A therapy glove's supply hose, 8 mm outside and 5 mm bore, needs an end that patients can couple to a pump's air line by hand and twist off again. The line's socket has a smooth bore of 7.6 mm, 11 mm deep from its face. Its bayonet track takes two opposite lugs, 2 mm square in section and 10 mm across their tips, centred 3 mm behind that face, and the bore is clean for an O-ring of 5 × 1.5 mm at 7.5 mm. Air runs from -0.6 to 1.3 bar at 8 L/min, and the hose gets tugged in use. 20,000 a year.

Weak hands have to twist it, so the middle is a grip 12 mm long with a flange of 13 mm at each end, and with a flat web 1.6 mm thick across it for thumb and finger. The front flange also stops against the socket's face, so the nose ends 0.5 mm short of the bore's bottom: a nose of 11 mm would fill the bore's 11 mm, and one moulded 0.1 mm long would keep the flange off the face and the lugs 0.1 mm short of their place.

The nose is 7.4 mm in diameter and 10.5 mm long. Its O-ring groove is 5.2 mm in diameter at the floor, which leaves 1.2 mm to the socket's bore and squeezes the 1.5 mm cord by a fifth. The air pushes the plug out with 45 mm² × 0.13 = 6 N, which the two lugs carry.

Behind is a barb with two crests of 5.8 mm, 16% over the hose's bore, and a 3.3 mm stem with room for a tie against tugging.

I mould it in ABS. The mould parts along the axis, and two slides meet in the middle of the bore, so it is 2.8 mm there and opens slightly toward both ends. About 1 mm of wall remains under the groove.

CAD program (FreeCAD, mm):

```python
"""Hose plug. From x = 0: a barb behind, with room for a tie; ahead, a grip between two flanges, and the nose with two bayonet lugs and its O-ring."""

import math

import FreeCAD as App
import Part
from FreeCAD import Vector

TUBE_BORE = 4
HOSE_BORE = 5
BARB_CRESTS = {TUBE_BORE: 1, HOSE_BORE: 2}
BARB_STEM = 3.3
BARB_RAMP = 3.2
BARB_GRIP = 0.4  # of the crest, a side, over the tube's bore
AIRWAY = 2.4
PLUG_GRIP = 12
PLUG_NOSE = 10.5  # the socket's bore is 11 deep, so the flange meets its face first
PLUG_D = 7.4  # for a socket of 7.6 bore, which squeezes the O-ring by a fifth
PLUG_LUG = 2
PLUG_SEAL = 7.5  # from the flange
PLUG_FLANGE_D = 13
PLUG_BORE = 2.8
ORING_BORE = 5
ORING_CORD = 1.5


def barb_length(bore):
    return BARB_STEM + BARB_CRESTS[bore] * BARB_RAMP


def barb_outline(bore):
    """(x, r) of a barb for a tube of that bore, from its root to its tip; each crest has a square edge behind it."""
    stem, crest = bore / 2 + 0.1, bore / 2 + BARB_GRIP
    edges = [(BARB_STEM + k * BARB_RAMP, r) for k in range(BARB_CRESTS[bore]) for r in (stem, crest)]
    return [(0, stem), *edges, (barb_length(bore), bore / 2 - 0.1)]


def turned(outline):
    """The solid of a closed (x, r) outline, revolved about x."""
    points = [Vector(x, r, 0) for x, r in outline]
    face = Part.Face(Part.makePolygon(points + points[:1]))
    return face.revolve(Vector(0, 0, 0), Vector(1, 0, 0), 360)


def barb(bore, root=1):
    """A solid barb along x from x = 0, with a root that reaches back into what carries it."""
    outline = barb_outline(bore)
    return turned([(-root, 0), (-root, outline[0][1]), *outline[1:], (barb_length(bore), 0)])


def airway(length, d=AIRWAY):
    """A bore along x from x = 0, opening out by the draft of its core pin."""
    return Part.makeCone(d / 2, d / 2 + length * math.tan(math.radians(0.6)), length, Vector(0, 0, 0), Vector(1, 0, 0))


def centred_box(length, width, height, x):
    """A box centred on the x axis at x."""
    return Part.makeBox(length, width, height, Vector(x - length / 2, -width / 2, -height / 2))


nose, groove, end = PLUG_D / 2, ORING_BORE / 2 + 0.1, PLUG_GRIP + PLUG_NOSE
seal, width, flange = PLUG_GRIP + PLUG_SEAL, 1.4 * ORING_CORD, PLUG_FLANGE_D / 2
plug = turned([
    (0, 0), (0.1, flange), (1.7, flange), (1.8, nose), (PLUG_GRIP - 1.8, nose), (PLUG_GRIP - 1.7, flange), (PLUG_GRIP - 0.1, flange), (PLUG_GRIP, nose),
    (seal - width / 2, nose), (seal - width / 2, groove), (seal + width / 2, groove), (seal + width / 2, nose), (end - 0.6, nose), (end, nose - 0.6), (end, 0),
])
plug = plug.fuse(barb(HOSE_BORE).rotated(Vector(0, 0, 0), Vector(0, 0, 1), 180))
plug = plug.fuse(centred_box(PLUG_GRIP - 2, PLUG_FLANGE_D - 1, 1.6, PLUG_GRIP / 2))
plug = plug.fuse(centred_box(PLUG_LUG, PLUG_D + 1.3 * PLUG_LUG, PLUG_LUG, PLUG_GRIP + 1.5 * PLUG_LUG))
plug = plug.removeSplitter()

middle = Vector((end - barb_length(HOSE_BORE)) / 2, 0, 0)
for angle in (0, 180):
    pin = airway((end + barb_length(HOSE_BORE)) / 2, PLUG_BORE)
    plug = plug.cut(pin.rotated(Vector(0, 0, 0), Vector(0, 0, 1), angle).translated(middle))

result = plug.removeSplitter()
Part.show(result)
```
